- Upright pivot of a sprung arm that feels film tension; it turns a sensor's cam by 30°.
- Datum: underside of the carriage's bottom plate, z up (mm).
- It turns in two plastic bushes, bore 16.2, in plates at z = 0 to 8 and 548 to 556.
- Two steel arms, 4 thick, are fixed to it at z = 12 and 539. A roller joins their tips 100 away and must stay parallel to the shaft.
- The cam, 6 thick, stands at z = 564. Its bore is 12.2 with one flat 4.6 from the axis. It must come off to take the shaft out.
- Torque at the cam: 2.6 N·m. If film snags, 400 N acts at the roller, and only the upper arm is stopped.
- Nothing may hang below z = 0. Dry, indoors; 300 a year.

Twist matters here more than strength. In normal work half the torque, 1.3 N·m, travels up 527 mm from the lower arm, and a 16 mm shaft twists less than 0.1°, about 0.13 mm at the roller. If the film snags, 20 N·m runs the same way at only 25 MPa.

Bright bar of 16 mm also fits the bushes as it comes, so the long part needs no turning. S235 takes the arms' welds.

Only the top is machined. Above z = 564 it steps down to 12 mm, and the shoulder carries the cam. A flat 4.5 mm from the axis turns the cam and lets it go on one way only. The end stands 0.3 mm below the cam's top, so that a screw and washer clamp the cam and not the shaft; the M5 thread is 12 mm deep. The lower end finishes flush at z = 0. It is zinc plated.

CAD program (FreeCAD, mm):

```python
"""Dancer shaft. The bottom plate's underside, z = 0 in the brief, lies at z = 522 here."""

import FreeCAD as App
import Part
from FreeCAD import Vector

UP = Vector(0, 0, 1)
DOWN = Vector(0, 0, -1)
PITCH = {3: 0.5, 4: 0.7, 5: 0.8, 6: 1.0, 8: 1.25, 10: 1.5, 12: 1.75}
PLATE_T = 8
FRAME_Z = (530, 1070)
SHELF_Z = FRAME_Z[1] + PLATE_T
CAM_Z = SHELF_Z + 8
CAM_T = 6
CAM_FLAT = 4.5


def block(x0, x1, y0, y1, z0, z1):
    return Part.makeBox(x1 - x0, y1 - y0, z1 - z0, Vector(x0, y0, z0))


def bore(shape, d, length, start, way=UP):
    return shape.cut(Part.makeCylinder(d / 2, length, start, way))


def tapped(shape, d, depth, start, way=UP):
    """A blind thread, with its tap drill three pitches deeper."""
    shape = bore(shape, d, depth, start, way)
    return bore(shape, round(d - PITCH[d] + 0.001, 1), depth + 3 * PITCH[d], start, way)


def profile(outside, z=0, c=0.5):
    """Half section of a turned piece, both ends chamfered. The list holds (diameter, z where it ends), from z upward."""
    points = []
    low = z
    for d, end in outside:
        points += [(d / 2, low), (d / 2, end)]
        low = end
    (r0, z0), (r1, z1) = points[0], points[-1]
    points = [(r0 - c, z0), (r0, z0 + c), *points[1:-1], (r1, z1 - c), (r1 - c, z1), (0, z1), (0, z0)]
    return Part.Face(Part.makePolygon([Vector(r, 0, h) for r, h in points + points[:1]]))


top = CAM_Z + CAM_T - 0.3
shaft = profile([(16, CAM_Z), (12, top)], z=FRAME_Z[0] - PLATE_T).revolve(Vector(0, 0, 0), UP, 360)
shaft = shaft.cut(block(-8, 8, CAM_FLAT, 8, CAM_Z, top))
shaft = tapped(shaft, 5, 12, Vector(0, 0, top), way=DOWN)

result = shaft.removeSplitter()
Part.show(result)
```
